Behind a 620 mm wide column, this piece closes a carriage that is tied round it, three a year. From the column's centreline and the lower edge of the carriage's front plate, which lies 40 mm above this piece's own, eight M20 rods pass at 337 mm to each side, at heights of 150, 410, 670 and 930. Spring clamps with 145 mm flanges and eight M8 screws on a 128 mm circle sit on the outermost four and pull 46 kN each. Round the middle four, 35 mm spacer tubes end in slotted shims, which must go in from the side. Four bronze pads, 160 mm high, 50 wide and 15 thick, stand at 265 mm to each side, at 100 and 865, and run 10 mm proud of the piece; each needs grease from behind. A cable-chain bracket takes four M8 screws behind it, 150 mm apart across and 60 mm in height, round a point 75 mm left at 930. The carriage's earth lead takes one more M8 screw behind it, 85 mm left at 825. Left is as seen from the front.

Each clamp pulls 72 mm outside its pad, so the plate bends between left and right with 46 × 0.072 = 3.3 kN m. In the lower band, across the milled pad seats, 30 mm of S355 sees about 95 MPa.

The plate is 860 × 1,045 mm, which leaves 20 mm beside the clamp flanges. A window of 340 × 460 mm between the pads takes out 36 kg that the lift would otherwise carry.

The outline is laser cut. The seats are then milled in one set-up, so that pads and shims share one reference. Pad seats are 5 mm deep and hold the pads against sliding loads, which spares their small screws. The shim seats are 3 mm deep and run out to the edges, so a shim slides in without taking the plate off. A threaded hole behind each pad takes its grease nipple.

The part in build123d (millimetres):

```python
"""Back plate, lying on its rear face: x runs right from the column's centreline, y up from the front plate's lower edge, z forward to the column. Its own lower edge is at y = -40."""

import math
from functools import cache
from typing import NamedTuple
from build123d import *

PITCH = {4: 0.7, 5: 0.8, 6: 1, 8: 1.25, 10: 1.5, 12: 1.75, 16: 2, 20: 2.5}
CLEAR = {4: 4.5, 5: 5.5, 6: 6.6, 8: 9, 10: 11, 12: 13.5, 16: 17.5, 20: 22}
HEAD = {4: 7, 5: 8.5, 6: 10, 8: 13, 10: 16, 12: 18, 16: 24, 20: 30}
SOCKET = {4: 3, 5: 4, 6: 5, 8: 6, 10: 8, 12: 10, 16: 14, 20: 17}
COUNTERBORE = {6: 11, 8: 15, 10: 18, 12: 20}
NIPPLE_PITCH = 1
GREASE_NIPPLE_D = 8  # thread, major diameter
GREASE_NIPPLE_DEEP = 5.5  # length of the thread
BED_W = 1000
BED_H = 150
PAD_L, PAD_W, PAD_T, PAD_R, PAD_SCREWS = 160, 50, 10, 10, ((-30, 0), (30, 0))
PAD_SEAT = 5
SEAT_PLAY = 0.2
PAD_H = PAD_SEAT + PAD_T
PAD_FEED = 60
COLUMN_X, COLUMN_Y, CARRIAGE_Z = 25, 15, 1690
SLIDE_T = 130
SLIDE_REAR = 760
SLIDE_PAD_X = 590
SLIDE_PAD_Y = (-450, -245, 458)
PLATE_T = 30
EARTH_LUG_T = 2
CLAMP_FLANGE_T = 20
CLAMP_PCD = 128
FOOT_T = 90
FOOT_PAD_X = 355
FOOT_PAD_Y = (-230, 5, 385)
COLUMN_D = 560
WAY_T = 19.5
WAY_PAD_X = 265
CHAIN_X = (-175, 25)
MOUNT_WALL = 6
MOUNT_Z = 930
FRONT_H = 1055
FRONT_T = 40
BACK_W, BACK_Z, BACK_R, BACK_WINDOW, WAY_PLAY = 860, (-40, 1005), 50, ((-170, 170), (240, 700)), 0.1
CARRIAGE_PAD_Z = (100, 955)
BACK_PAD_Z = (100, 865)
TIE_X = 337
TIE_Z = (150, 410, 670, 930)
SPACER_D = 35
TUBE_SEAT = 3
TUBE_SEAT_PLAY = 1
UP, DOWN, LEFT, RIGHT, FORE, AFT = (0, 0, 1), (0, 0, -1), (-1, 0, 0), (1, 0, 0), (0, -1, 0), (0, 1, 0)
HERE = Location()


def spot(at, up=UP, x=None):
    return Location(Plane(at, x_dir=x or (AFT if abs(up[0]) > 0.9 else RIGHT), z_dir=up))


def facing(y):
    """A plate that faces forward, its back at y."""
    return spot((0, y, 0), FORE)


def point(frame, *at):
    return tuple((frame * Pos(*at)).position)


def way(frame, along=UP):
    return tuple((frame * Pos(*along)).position - frame.position)


def both(size):
    return (-size, size)


def grid(xs, ys):
    return [(x, y) for x in xs for y in ys]


def polar(radius, angle):
    return (radius * math.cos(math.radians(angle)), radius * math.sin(math.radians(angle)))


def circle_of(count, pcd, start=0):
    return [polar(pcd / 2, start + 360 * k / count) for k in range(count)]


def outline(corners):
    """A face through corners (x, y), or (x, y, radius) where they are rounded."""
    face = Face(Wire.make_polygon([c[:2] for c in corners]))
    for x, y, radius in (c for c in corners if len(c) > 2):
        face = face.fillet_2d(radius, [face.vertices().sort_by_distance((x, y, 0))[0]])
    return face


def panel(xs, ys, radius=0):
    return outline([(xs[i], ys[j], radius)[: 3 if radius else 2] for i, j in ((0, 0), (1, 0), (1, 1), (0, 1))])


def section(*corners):
    """Half the section of a round piece, from corners (diameter, z)."""
    return Face(Wire.make_polygon([(d / 2, 0, z) for d, z in corners]))


def hexagon(across, low, high, at=HERE, mode=Mode.ADD):
    face = outline(circle_of(6, across / math.cos(math.radians(30))))
    extrude(at * Pos(0, 0, low) * face, amount=high - low, dir=way(at), mode=mode)


class Drilled(NamedTuple):
    """A hole: drilled to depth, perhaps flat-bottomed or reamed, perhaps tapped for the length of thread."""
    at: tuple
    along: tuple
    d: float
    depth: float
    flat: bool = False
    ream: bool = False
    tap: float = 0
    thread: float = 0
    pitch: float = 0


def tapped(m, at, along, thread, through=False, pitch=None):
    pitch = pitch or PITCH[m]
    step = 0.05 if m - pitch < 13 else 0.25  # stock drills
    return Drilled(at, along, round(round((m - pitch) / step) * step, 2), thread if through else math.ceil(thread + 3 * pitch), tap=m, thread=thread, pitch=pitch)


def drill(holes):
    """Cuts the holes, their threads at the major diameter."""
    steps = [(hole, *step) for hole in holes for step in ((hole.tap, 0, hole.thread), (hole.d, hole.thread, hole.depth))]
    add([Solid.make_cylinder(d / 2, end - start, Plane(hole.at, z_dir=hole.along).offset(start)) for hole, d, start, end in steps if end > start], mode=Mode.SUBTRACT)


class Bolts(NamedTuple):
    """Cap screws that pass through grip and enter the piece behind their seats; z of a seat points to the head."""
    name: str
    m: int
    length: int
    grip: float
    seats: list
    sunk: float = 0

    def some(self, first, count):
        return self._replace(seats=self.seats[first : first + count])

    def threads(self, frame, through=0):
        reach = math.ceil(self.length - self.grip + self.sunk + 2 * PITCH[self.m])
        seats = [frame.inverse() * seat for seat in self.seats]
        return [tapped(self.m, point(s, 0, 0, 0), way(s, DOWN), through or reach, bool(through)) for s in seats]

    def passages(self, frame, low=0, high=None):
        high = high or self.grip
        sunk = self.sunk if high == self.grip else 0
        holes = []
        for s in (frame.inverse() * seat for seat in self.seats):
            holes += [Drilled(point(s, 0, 0, high), way(s, DOWN), COUNTERBORE[self.m], sunk, flat=True)] if sunk else []
            holes += [Drilled(point(s, 0, 0, high - sunk), way(s, DOWN), CLEAR[self.m], high - sunk - low)]
        return holes

    def fitted(self):
        return [seat * Pos(0, 0, self.grip - self.sunk) * make_cap_screw(self.m, self.length) for seat in self.seats]


ALL_BOLTS = []


def bolts(name, m, length, grip, faces, points, sunk=0):
    faces = faces if isinstance(faces, list) else [faces]
    ALL_BOLTS.append(Bolts(name, m, length, grip, [face * Pos(*p) for face in faces for p in points], sunk))
    return ALL_BOLTS[-1]


def nipple_hole(frame, nipple, depth):
    at = frame.inverse() * nipple
    return tapped(GREASE_NIPPLE_D, point(at, 0, 0, 0), way(at, DOWN), GREASE_NIPPLE_DEEP + 2.5, pitch=NIPPLE_PITCH)._replace(depth=depth)


def feed_holes(frame, nipples, thick):
    """From each nipple through the piece to its pad's seat; a thick piece is drilled from both sides."""
    way_in = thick - PAD_SEAT
    if way_in < 8 * GREASE_NIPPLE_D:
        return [nipple_hole(frame, nipple, way_in) for nipple in nipples]
    holes = [nipple_hole(frame, nipple, way_in / 2) for nipple in nipples]
    return holes + [Drilled(tuple(Vector(h.at) + Vector(h.along) * way_in), tuple(-Vector(h.along)), h.d, way_in / 2) for h in holes]


def seat_face(length, width):
    return panel(both((length + SEAT_PLAY) / 2), both((width + SEAT_PLAY) / 2), PAD_R)


def pad_seats(pads, frame, size=(PAD_L, PAD_W)):
    add([frame.inverse() * pad * Solid.extrude(seat_face(*size), (0, 0, PAD_SEAT)) for pad in pads], mode=Mode.SUBTRACT)


SLIDE = Pos(COLUMN_X, 0, BED_H + PAD_T)
SLIDE_TOP = SLIDE * Pos(0, 0, SLIDE_T)
FOOT = SLIDE_TOP * Pos(0, COLUMN_Y, PAD_T)
COLUMN = FOOT * Pos(0, 0, FOOT_T)
WAY_Y = COLUMN_D / 2 + WAY_T
CARRIAGE = Pos(COLUMN_X, COLUMN_Y - WAY_Y, CARRIAGE_Z)
COLUMN_BACK = COLUMN * spot((0, COLUMN_D / 2, 0), AFT, LEFT)
BACK_Y = 2 * WAY_Y + WAY_PLAY + PAD_T
BACK_PLATE = CARRIAGE * facing(BACK_Y + PLATE_T)
CHAIN_MID = sum(CHAIN_X) / 2
MOUNT = CARRIAGE * spot((CHAIN_MID, BACK_Y + PLATE_T, MOUNT_Z), AFT, LEFT)
SLIDE_PADS = [SLIDE * spot((x, y, PAD_SEAT), DOWN, (-x, 0, 0)) for x, y in grid(both(SLIDE_PAD_X), SLIDE_PAD_Y)]
FOOT_PADS = [FOOT * spot((x, y, PAD_SEAT), DOWN, FORE) for x, y in grid(both(FOOT_PAD_X), FOOT_PAD_Y)]
FRONT_PADS = [CARRIAGE * spot((x, -PAD_H, z), AFT, (0, 0, z - FRONT_H / 2)) for x, z in grid(both(WAY_PAD_X), CARRIAGE_PAD_Z)]
BACK_PADS = [CARRIAGE * spot((x, BACK_Y + PAD_SEAT, z), FORE, DOWN) for x, z in grid(both(WAY_PAD_X), BACK_PAD_Z)]
SLIDE_NIPPLES, FOOT_NIPPLES, FRONT_NIPPLES, BACK_NIPPLES = ([pad * spot((PAD_FEED, 0, PAD_SEAT - thick), DOWN) for pad in pads]
                                                            for pads, thick in ((SLIDE_PADS, SLIDE_T), (FOOT_PADS, FOOT_T), (FRONT_PADS, FRONT_T), (BACK_PADS, PLATE_T)))
BACK_CLAMPS = [CARRIAGE * spot((s * TIE_X, BACK_Y + PLATE_T, z), AFT, (s, 0, 0)) for s in (-1, 1) for z in (TIE_Z[0], TIE_Z[3])]
EARTHS = [spot((520, BED_W / 2, 40), AFT, LEFT), SLIDE * spot((-295, SLIDE_REAR, 40), AFT, UP), COLUMN_BACK * spot((105, 300, 0), UP, AFT), CARRIAGE * spot((-85, BACK_Y + PLATE_T, 825), AFT)]
CLAMP_SCREWS = circle_of(8, CLAMP_PCD, 22.5)
BACK_CLAMP_BOLTS = bolts("Back clamp screw", 8, 35, CLAMP_FLANGE_T, BACK_CLAMPS, CLAMP_SCREWS)
BACK_PAD_BOLTS = bolts("Back pad screw", 6, 16, PAD_H, BACK_PADS, PAD_SCREWS, 9)
MOUNT_BOLTS = bolts("Chain mount screw", 8, 20, MOUNT_WALL, MOUNT, grid(both(75), both(30)))
EARTH_BOLTS = bolts("Earth screw", 8, 16, EARTH_LUG_T, EARTHS, [(0, 0)])


def tie_holes(thick):
    return [Drilled((x, z, thick), DOWN, CLEAR[20], thick) for x, z in grid(both(TIE_X), TIE_Z)]


TUBE_SEAT_D = SPACER_D + TUBE_SEAT_PLAY


def back_plate_holes():
    return tie_holes(PLATE_T) + feed_holes(BACK_PLATE, BACK_NIPPLES, PLATE_T) + BACK_PAD_BOLTS.threads(BACK_PLATE) + BACK_CLAMP_BOLTS.threads(BACK_PLATE) + MOUNT_BOLTS.threads(BACK_PLATE) + EARTH_BOLTS.some(3, 1).threads(BACK_PLATE)


@cache
def make_cap_screw(m, length):
    with BuildPart() as screw:
        revolve(section((0, -length), (m - 1.2, -length), (m, 0.6 - length), (m, 0), (HEAD[m], 0), (HEAD[m], 0.9 * m), (HEAD[m] - 0.2 * m, m), (0, m)))
        hexagon(SOCKET[m], 0.45 * m, m, mode=Mode.SUBTRACT)
    return screw.part


with BuildPart() as plate:
    with BuildSketch():
        add(panel(both(BACK_W / 2), BACK_Z, BACK_R))
        add(panel(*BACK_WINDOW, BACK_R), mode=Mode.SUBTRACT)
    extrude(amount=PLATE_T)
    pad_seats(BACK_PADS, BACK_PLATE)
    with BuildSketch(Plane.XY.offset(PLATE_T)):  # the shims' seats run out to the edges
        with Locations(*grid(both(BACK_W / 2), TIE_Z[1:3])):
            SlotCenterToCenter(BACK_W - 2 * TIE_X, TUBE_SEAT_D)
    extrude(amount=-TUBE_SEAT, mode=Mode.SUBTRACT)
    drill(back_plate_holes())

result = plate.part
```
